Please design the gear on the motor that turns a welding robot's base. Measure everything from the motor's mounting face.

The motor shaft is 22 mm across and ends at 50, with a shoulder at 8. Its key is 8 wide, stands 3 mm above the shaft and runs from 15 to 47. The shaft's end has an M8 thread.

The gear drives a wheel of 82 teeth, module 2, 20°, whose axis lies 110 mm away and whose teeth run from 31 to 47. The wheel's teeth are thinned by 0.1 mm; total play should come to about 0.2 mm. Motor and gear go in together, the gear through a 65 mm hole.

Torque is 4.8 N m steady and 13 N m at peak, reversing all day, at up to 4,500 rpm in grease. The axis also runs into its end stop now and then. Yearly need: 500.

An axis distance of 110 mm with 82 teeth on the wheel leaves 28 teeth here. The tip circle is then 60 mm, which passes the 65 mm hole.

The peak of 13 N m puts 13/0.028 = 460 N on the teeth. Over the 16 mm of contact that is about 40 MPa at the root, so wear and shocks from the end stop decide the material. It is 16MnCr5, hobbed and case-hardened, with the bore ground afterwards to run true on the shaft.

The teeth run from 28 to 51, past the wheel on both sides, so small errors in height cost no contact. A 38 mm hub reaches back to the shaft's shoulder. It is smaller than the 51 mm root circle, so the hob runs out freely.

The gear ends 1 mm beyond the shaft, so an end washer and the M8 screw clamp the gear, not the shaft. The keyway is broached right through.

The model, in FreeCAD:

```python
"""Pinion. The motor's mounting face lies at z = 196 and its shaft points toward -z, so a distance from that face is 196 - z."""

import math
import FreeCAD as App
import Part
from FreeCAD import Vector

Z = Vector(0, 0, 1)


def polar(radius, degrees):
    return radius * math.cos(math.radians(degrees)), radius * math.sin(math.radians(degrees))


def gaps(module, teeth, low, high, backlash):
    """Involute spur teeth, 20 degrees, between two heights; one tooth points along +x."""
    m, angle = module, math.radians(20)
    pitch = m * teeth / 2
    base, root, tip = pitch * math.cos(angle), pitch - 1.25 * m, m * (teeth + 2) / 2 + 0.1
    tooth = (m * math.pi / 2 - backlash) / (2 * pitch) + math.tan(angle) - angle

    def flank(r, sign):
        rolled = math.acos(min(base / r, 1))
        x, y = polar(r, sign * math.degrees(math.pi / teeth - tooth + math.tan(rolled) - rolled))
        return Vector(x, y, low)

    foot = max(base, root + 0.3 * m)
    middle = (foot + tip) / 2
    left = Part.Arc(flank(foot, 1), flank(middle, 1), flank(tip, 1)).toShape()
    right = Part.Arc(flank(tip, -1), flank(middle, -1), flank(foot, -1)).toShape()
    outside = Part.makePolygon([flank(tip, 1), Vector(tip + m, 0, low), flank(tip, -1)])
    floor = Part.makePolygon([
        flank(foot, -1),
        Vector(root, 0.55 * flank(foot, -1).y, low),
        Vector(root, 0.55 * flank(foot, 1).y, low),
        flank(foot, 1),
    ])
    wire = Part.Wire([left] + outside.Edges + [right] + floor.Edges)
    gap = Part.Face(wire).extrude(Vector(0, 0, high - low))
    return [gap.rotated(Vector(0, 0, 0), Z, 360 * (k + 0.5) / teeth) for k in range(teeth)]


# The motor's shaft, key and shoulder
shaft = 22
key_width = 8
shoulder = 5 + 3
ROOF_Z = 196

# The gear
module, teeth = 2, 28
low, high = 145, 168
backlash = 0.1

# The wheel: a round piece along z. Its edges are chamfered.
edge = 0.5
end = ROOF_Z - shoulder
tip = module * (teeth + 2) / 2
hub = 38 / 2
bore = shaft / 2
corners = [
    (bore + edge, low),
    (tip - edge, low),
    (tip, low + edge),
    (tip, high - edge),
    (tip - edge, high),
    (hub, high),
    (hub, end - edge),
    (hub - edge, end),
    (bore + edge, end),
    (bore, end - edge),
    (bore, low + edge),
]
points = [Vector(x, 0, z) for x, z in corners]
section = Part.Face(Part.makePolygon(points + points[:1]))
# The seam runs through a tooth gap and the keyway, so that it splits no tooth
section.rotate(Vector(0, 0, 0), Z, 180 / teeth)
wheel = section.revolve(Vector(0, 0, 0), Z, 360)

# For a DIN 6885 key on the +x side, through the hub
reach = 14.3  # its floor, from the axis
keyway = Part.makeBox(reach, key_width, end - low, Vector(0, -key_width / 2, low))

result = wheel.cut(gaps(module, teeth, low, high, backlash)).cut(keyway)
Part.show(result)
```
